- First gear of a robot's forearm rotation, driven by a servo motor at 2:1. One per robot, 400 a year.
- Datum: the motor's flange face; distances run away from the motor.
- Motor shaft: Ø19, 55 mm long, shoulder at 8 mm, key 6 x 6 x 40 from 8 to 48 mm, M6 thread in its end.
- Driven gear: module 2, 60 teeth, 20°, axis 90 mm away, teeth from 89 to 105 mm.
- Between them the pinion runs inside a tube of Ø38 bore. The tube's end holds a needle bearing of Ø35 bore without an inner ring, from 71 to 87 mm.
- Peak torque 24 N m both ways, up to 4,400 rpm, in grease.

The teeth begin 34 mm beyond the end of the motor's shaft, so the pinion needs the bearing in the tube. With no inner ring there, the pinion itself is the raceway: Ø35, hardened and ground, from 68 to 89 mm. The teeth follow at once. Their 24 / 0.03 = 800 N acts only 18 mm from the bearing's middle.

Thirty teeth give the 2:1 ratio. Hard teeth and a hard raceway both point to case-hardened 16MnCr5.

The Ø33 hub clears the tube by 2.5 mm. Its keyway is slotted and stops at 50 mm, so the raceway stays whole. Against a solid step there, 2.8 mm high, the slotting tool would have no run-out, so the bore has a turned groove of Ø26 from 50 to 55 mm, which clears the keyway's corners at Ø25.3 and leaves 3.5 mm of hub around it. Beyond the shaft a 17 mm web with a Ø6.6 hole takes an M6 screw, whose head sinks into a Ø12 bore from the toothed end.

CAD program (build123d, mm):

```python
"""J4 pinion, the first gear of the forearm's rotation. Z runs away from the motor, whose flange face lies at Z = 105."""

import math
from collections import namedtuple
from build123d import *

X, Y, Z = Vector(1, 0, 0), Vector(0, 1, 0), Vector(0, 0, 1)
EDGE = 0.5
CLEARANCE = {3: 3.4, 4: 4.5, 5: 5.5, 6: 6.6, 8: 9, 10: 11, 12: 13.5, 16: 17.5, 20: 24}
BACKLASH = 0.05
ROOT_BLEND = 0.4
Turned = namedtuple("Turned", "start outside inside lead", defaults=((), ()))  # steps along Z as (diameter, end); lead: a cone on the far end
Gear = namedtuple("Gear", "module teeth start end backlash", defaults=(BACKLASH,))
Key = namedtuple("Key", "width height length sunk")  # DIN 6885 A; sunk: depth in the shaft
Bearing = namedtuple("Bearing", "code bore outer width grams kind cage", defaults=("deep groove ball bearing {}", 0))  # cage: how far it lies behind the rings' faces


def circle_of(centre, axis, d, angles):
    """Points on a circle about an axis: so many evenly, or at the given angles."""
    angles = [360 / angles * (k + 0.5) for k in range(angles)] if isinstance(angles, int) else angles
    plane = Plane(centre, x_dir=Y if abs(axis.X) else X, z_dir=Vector(*map(abs, axis)))
    return [plane.from_local_coords((d / 2 * math.cos(math.radians(a)), d / 2 * math.sin(math.radians(a)))) for a in angles]


Motor = namedtuple("Motor", "name square flange notch stator brake cap length pilot circle screw shaft shaft_length key socket_at socket grams")
WRIST_MOTOR = Motor("AC servo motor 110 frame, 400 V 2.5 kW, 8 N m to 3000 rpm, 24 N m peak, 4500 rpm max, with 24 V brake, absolute encoder, PTC thermal protector and oil seal",
                    110, 12, 38, 75, 155, 96, 205, 95, 130, 8, 19, 55, Key(6, 6, 40, 3.5), 105, 24, 8500)
SHAFT_SHOULDER = 8
PINION_NEEDLE = Bearing("HK3516", 35, 42, 16, 35, "drawn cup needle bearing {}")  # on the hub of the J4 pinion
KEY_PLAY = 0.3  # over a key's back
GEARBOX_REAR = -115
WRIST_MODULE, WRIST_PINION_TEETH, WRIST_WHEEL_TEETH, WRIST_FACE_WIDTH = 2, 30, 60, 16
WRIST_CENTRES = WRIST_MODULE * (WRIST_PINION_TEETH + WRIST_WHEEL_TEETH) / 2
WRIST_MOTOR_ANGLE = {4: 45, 5: 225, 6: 135}  # from the right side, upward
WRIST_MOTOR_AT = {j: circle_of((GEARBOX_REAR, 0, 0), X, 2 * WRIST_CENTRES, [a])[0] for j, a in WRIST_MOTOR_ANGLE.items()}
TEETH_AT = {6: 138, 5: 163, 4: 194}
PINION_TIP = WRIST_MODULE * (WRIST_PINION_TEETH + 2)
PINION_GEAR = {j: Gear(WRIST_MODULE, WRIST_PINION_TEETH, at, at + WRIST_FACE_WIDTH) for j, at in TEETH_AT.items()}
ADAPTER_FLANGE = 10
ADAPTER_NOSE = (52, TEETH_AT[4] - 2)
MOTOR_FROM = {j: -GEARBOX_REAR - ADAPTER_FLANGE * (j == 4) for j in WRIST_MOTOR_AT}
PINION_NEEDLE_AT = ADAPTER_NOSE[1] - PINION_NEEDLE.width
J4_SHAFT_END = MOTOR_FROM[4] + WRIST_MOTOR.shaft_length
J4_PINION = Turned(MOTOR_FROM[4] + SHAFT_SHOULDER + 0.5, [(33, PINION_NEEDLE_AT - 3), (PINION_NEEDLE.bore, TEETH_AT[4]), (PINION_TIP, PINION_GEAR[4].end)],
                   [(WRIST_MOTOR.shaft, J4_SHAFT_END), (CLEARANCE[6], J4_SHAFT_END + 17), (12, PINION_GEAR[4].end)])
CUT = Mode.SUBTRACT


def outline(corners):
    """A polygon through (u, v) or (u, v, corner radius)."""
    clockwise = sum(a[0] * b[1] - a[1] * b[0] for a, b in zip(corners, [*corners[1:], corners[0]])) < 0
    with BuildSketch() as sketch:
        with BuildLine():
            Polyline([c[:2] for c in corners][::-1 if clockwise else 1], close=True)
        make_face()
        for u, v, r in (c for c in corners if len(c) == 3):
            fillet(sketch.vertices().sort_by_distance((u, v, 0))[0], r)
    return sketch.sketch


def rectangle(u0, u1, v0, v1, r=0):
    return outline([(u, v, r) if r else (u, v) for u, v in ((u0, v0), (u1, v0), (u1, v1), (u0, v1))])


def prism(sketch, axis, start, end, edge=0, taper=0):
    """A sketch drawn out along an axis, its rims rounded by edge. Across Y it is read as (x, z), across X as (y, z)."""
    plane = Plane.XY.offset(start) if axis.Z else Plane.XZ.offset(-start) if axis.Y else Plane.YZ.offset(start)
    with BuildPart() as part:
        extrude(sketch, abs(end - start), dir=Z, taper=taper)
        if edge:
            ends = part.faces().sort_by(Axis.Z)
            fillet(ends[0].edges() + ends[-1].edges(), edge)
    solid = part.part.solid()
    return (solid if plane.z_dir.dot(axis) * (end - start) > 0 else solid.mirror(Plane.XY)).moved(plane.location)


def contour(start, steps, bore=False):
    """(radius, z) along one side of a turned piece, with a chamfer on each edge that stands out."""
    sign, points = -1 if bore else 1, []
    for k, (d, end) in enumerate(steps):
        r, begin = d / 2, steps[k - 1][1] if k else start
        before, after = (sign * (d - steps[n][0]) / 2 if 0 <= n < len(steps) else 9 for n in (k - 1, k + 1))
        if bore and d < 15:  # a screw's hole in a web keeps its edges
            before = after = 0
        points += [(r - sign * EDGE, begin), (r, begin + EDGE)] if before > 2 * EDGE - 0.1 else [(r, begin)]
        points += [(r, end - EDGE), (r - sign * EDGE, end)] if after > 2 * EDGE - 0.1 else [(r, end)]
    return points


def outer_contour(turned):
    points = contour(turned.start, turned.outside)
    if turned.lead:
        (d, end), (depth, length) = turned.outside[-1], turned.lead
        points[-2:] = [(d / 2, end - length), (d / 2 - depth, end)]
    return points


def section(turned):
    inside = contour(turned.start, turned.inside, bore=True) if turned.inside else [(0, turned.start), (0, turned.outside[-1][1])]
    return outline(outer_contour(turned) + inside[::-1])


def involute(gear, addendum=1.05):
    """Outline of a 20 degree spur gear or spline with a tooth on +X."""
    m, z, alpha = gear.module, gear.teeth, math.radians(20)
    pitch, inv = m * z / 2, lambda a: math.tan(a) - a
    base, tip, root = pitch * math.cos(alpha), pitch + addendum * m, pitch - 1.25 * m
    half = lambda r: (math.pi * m / 2 - gear.backlash) / (2 * pitch) + inv(alpha) - inv(math.acos(min(1, base / r)))
    blend = min(ROOT_BLEND, 0.3 * m)
    low = max(base, root + blend)
    flank = [(root, half(low) + min(blend, 0.2 * m) / root), *((r, half(r)) for r in (low, (low + tip) / 2, tip))]
    edges = []
    for k in range(z):
        at = lambda r, a: (r * math.cos(a + math.tau * k / z), r * math.sin(a + math.tau * k / z), 0)
        for side in (-1, 1):
            edges += [Edge.make_line(*(at(r, side * a) for r, a in flank[:2])), Edge.make_three_point_arc(*(at(r, side * a) for r, a in flank[1:]))]
        edges += [Edge.make_three_point_arc(at(tip, -half(tip)), at(tip, 0), at(tip, half(tip))),
                  Edge.make_three_point_arc(at(*flank[0]), at(root, math.pi / z), at(root, math.tau / z - flank[0][1]))]
    return Wire(edges)


def hob(gear):
    """Cuts the tooth gaps into the part that is being built."""
    gaps = Face(Wire.make_circle(gear.module * (gear.teeth + 4) / 2), [involute(gear)])
    extrude(Pos(0, 0, gear.start - 0.1) * gaps, gear.end - gear.start + 0.2, dir=Z, mode=CUT, clean=False)


def keyway_top(key, d):
    return d / 2 - key.sunk + key.height + KEY_PLAY


def keyway(key, d, start, end):
    add(prism(rectangle(0, keyway_top(key, d), -key.width / 2, key.width / 2), Z, start, end), mode=CUT)


J4_KEYWAY = (J4_PINION.start, J4_SHAFT_END - 5)
J4_RUN_OUT = 26  # diameter of the groove for the slotting tool, from the keyway's end to the shaft's

with BuildPart() as pinion:
    revolve(Plane.XZ * section(J4_PINION), Axis.Z)
    hob(PINION_GEAR[4])
    extrude(Pos(0, 0, J4_KEYWAY[1]) * Face(Wire.make_circle(J4_RUN_OUT / 2)), J4_SHAFT_END - J4_KEYWAY[1], dir=Z, mode=CUT)
    keyway(WRIST_MOTOR.key, WRIST_MOTOR.shaft, *J4_KEYWAY)

result = pinion.part
```
